On the rear half of a telescopic measuring arm, a 16 mm steel rod slides 468 mm inside a tube with a 19 mm bore. A clamp holds the rod where it leaves the tube. Its inner end needs something to centre it, so that it doesn't drop or scrape while the length is being set by hand. That end is flat and has an M5 thread 12 mm deep. With the rod drawn out fully, the guide sees a side load of up to about 60 N. There is no lubrication, and no way to reach the place without taking the arm apart. One per robot, 25 robots a year.

A plain washer on the rod's end centres it with one screw. I turn it from acetal, which slides dry on the tube's metal bore and doesn't score it.

Its diameter is 18.7 mm, so it has 0.3 mm of play in the 19 mm bore: enough to slide freely, and little enough to keep the rod off the wall, since the washer stands 1.35 mm proud of the rod all round. It is 6 mm thick. Less 0.3 mm chamfers on both edges, the load bears on 5.4 × 18.7 = 101 mm², or 60/101 = 0.6 MPa, which is light for acetal.

The hole is countersunk for an M5 screw, so the head lies flush. A 16 mm screw reaches 10 mm into the rod.

The part in build123d (millimetres):

```python
"""Rear guide."""

import math
from dataclasses import dataclass
from build123d import *

FACES = {"+X": (1, 0, 0), "-X": (-1, 0, 0), "+Y": (0, 1, 0), "-Y": (0, -1, 0), "+Z": (0, 0, 1), "-Z": (0, 0, -1)}
COARSE = {3: 0.5, 4: 0.7, 5: 0.8, 6: 1, 8: 1.25, 10: 1.5}
CLEARANCE = {3: 3.4, 4: 4.5, 5: 5.5, 6: 6.6, 8: 9}  # ISO 273 medium
COUNTERBORE = {3: 6.5, 4: 8, 5: 10, 6: 11, 8: 15}
COUNTERSINK = 2.24  # head of ISO 10642, in diameters
LEAD_IN = 0.5
REAMER_STOCK, REAMER_ROOM = 0.2, 1


@dataclass
class Holes:
    """Like holes that enter a piece from one side; 'at' holds the middles of their mouths."""
    kind: str  # drilled, clear, counterbored, countersunk, tapped, reamed or bored
    size: float  # the hole's diameter, or the screw's
    face: str
    at: list
    depth: float
    blind: bool = False
    sink: float = 0  # depth of the counterbore
    fine: float = 0  # pitch, where it is not the coarse one

    @property
    def pitch(self):
        return self.fine or COARSE[self.size]

    @property
    def drill(self):
        """Diameter and depth of the drilled hole."""
        if self.kind == "tapped":
            return round(self.size - self.pitch + 0.01, 1), self.depth + 3 * self.pitch * self.blind
        if self.kind == "reamed":
            return self.size - REAMER_STOCK, self.depth + REAMER_ROOM * self.blind
        return (self.size if self.kind in ("drilled", "bored") else CLEARANCE[self.size]), self.depth

    @property
    def wall(self):
        """Radius and height along the wall, from the mouth down."""
        r, (core, bottom) = self.size / 2, self.drill
        core /= 2
        if self.kind == "counterbored":
            wide = COUNTERBORE[self.size] / 2
            mouth = [(wide, 0), (wide, -self.sink), (core, -self.sink)]
        elif self.kind == "countersunk":
            mouth = [(r * COUNTERSINK, 0), (core, core - r * COUNTERSINK)]
        elif self.kind in ("reamed", "bored"):
            lead = LEAD_IN if self.size > 8 else 0.3
            mouth = [(r + lead, 0), (r, -lead)]
        else:
            mouth = [(r if self.kind == "tapped" else core, 0)]
        if self.kind not in ("tapped", "reamed"):
            return mouth + [(core, -bottom)]
        return mouth + [(r, -self.depth)] + [(core, -self.depth), (core, -bottom)] * self.blind


@dataclass
class Turned:
    """A piece that is round about z. Outlines are (radius, z[, corner radius]) with z rising."""
    outside: list
    inside: list = ()
    grooves: list = ()  # (root diameter, from, to)
    threads: list = ()  # (diameter, pitch, tip, end)
    holes: list = ()


def stepped(start, *steps, edge=LEAD_IN, bore=False):
    """The outline of a row of steps (diameter, length[, chamfer]) with its outer corners chamfered."""
    way, points, z = -1 if bore else 1, [], start
    sizes = [-math.inf, *(way * step[0] for step in steps), -math.inf]
    for k, (d, length, *own) in enumerate(steps):
        r, c = d / 2, own[0] if own else edge
        points += [(r - way * c, z), (r, z + c)] if c and sizes[k] < way * d - 2 * c else [(r, z)]
        z += length
        points += [(r, z - c), (r - way * c, z)] if c and sizes[k + 2] < way * d - 2 * c else [(r, z)]
    return points


def oblong(x0, x1, y0, y1, radius=0):
    return [(x0, y0, radius), (x1, y0, radius), (x1, y1, radius), (x0, y1, radius)]


INNER_TUBE_D = 22
INNER_TUBE_WALL = 1.5
GUIDE_T = 6
GUIDE_HOLE = Holes("countersunk", 5, "+Z", [(0, 0, GUIDE_T)], GUIDE_T)
REAR_GUIDE = Turned(stepped(0, (INNER_TUBE_D - 2 * INNER_TUBE_WALL - 0.3, GUIDE_T), edge=0.3), holes=[GUIDE_HOLE])


def on(face, at=(0, 0, 0)):
    """The place at a point, with z along a face's normal."""
    return Plane(at, x_dir=(0, 1, 0) if face[1] == "X" else (1, 0, 0), z_dir=FACES[face]).location


def outline(corners, plane=Plane.XY):
    """A sketch through corners (x, y[, radius])."""
    points = [c[:2] for c in corners]
    if sum(a[0] * b[1] - a[1] * b[0] for a, b in zip(points, points[1:] + points[:1])) < 0:
        points.reverse()
    with BuildSketch(plane) as sketch:
        Polygon(*points, align=None)
        for x, y, *radius in corners:
            if radius and radius[0]:
                fillet(sketch.vertices().sort_by_distance((x, y, 0))[0], radius[0])
    return sketch.sketch


def spin(corners, mode=Mode.ADD):
    """Revolves corners (radius, z[, corner radius]) about z."""
    return revolve(outline(corners, Plane.XZ), Axis.Z, mode=mode)


def drill(*tables):
    for holes in tables:
        cutter = spin([(0, 0), *holes.wall, (0, holes.wall[-1][1])], Mode.PRIVATE)
        with Locations(*[on(holes.face, at) for at in holes.at]):
            add(cutter, mode=Mode.SUBTRACT)


def turn(sizes):
    """The round body of a turned piece, with its grooves and holes."""
    spin([*sizes.outside, *(sizes.inside[::-1] or [(0, sizes.outside[-1][1]), (0, sizes.outside[0][1])])])
    for root, z0, z1 in sizes.grooves:
        spin(oblong(0, root / 2, z0, z1) if sizes.inside else oblong(root / 2, root, z0, z1), Mode.SUBTRACT)
    drill(*sizes.holes)


with BuildPart() as guide:
    turn(REAR_GUIDE)

result = guide.part
```
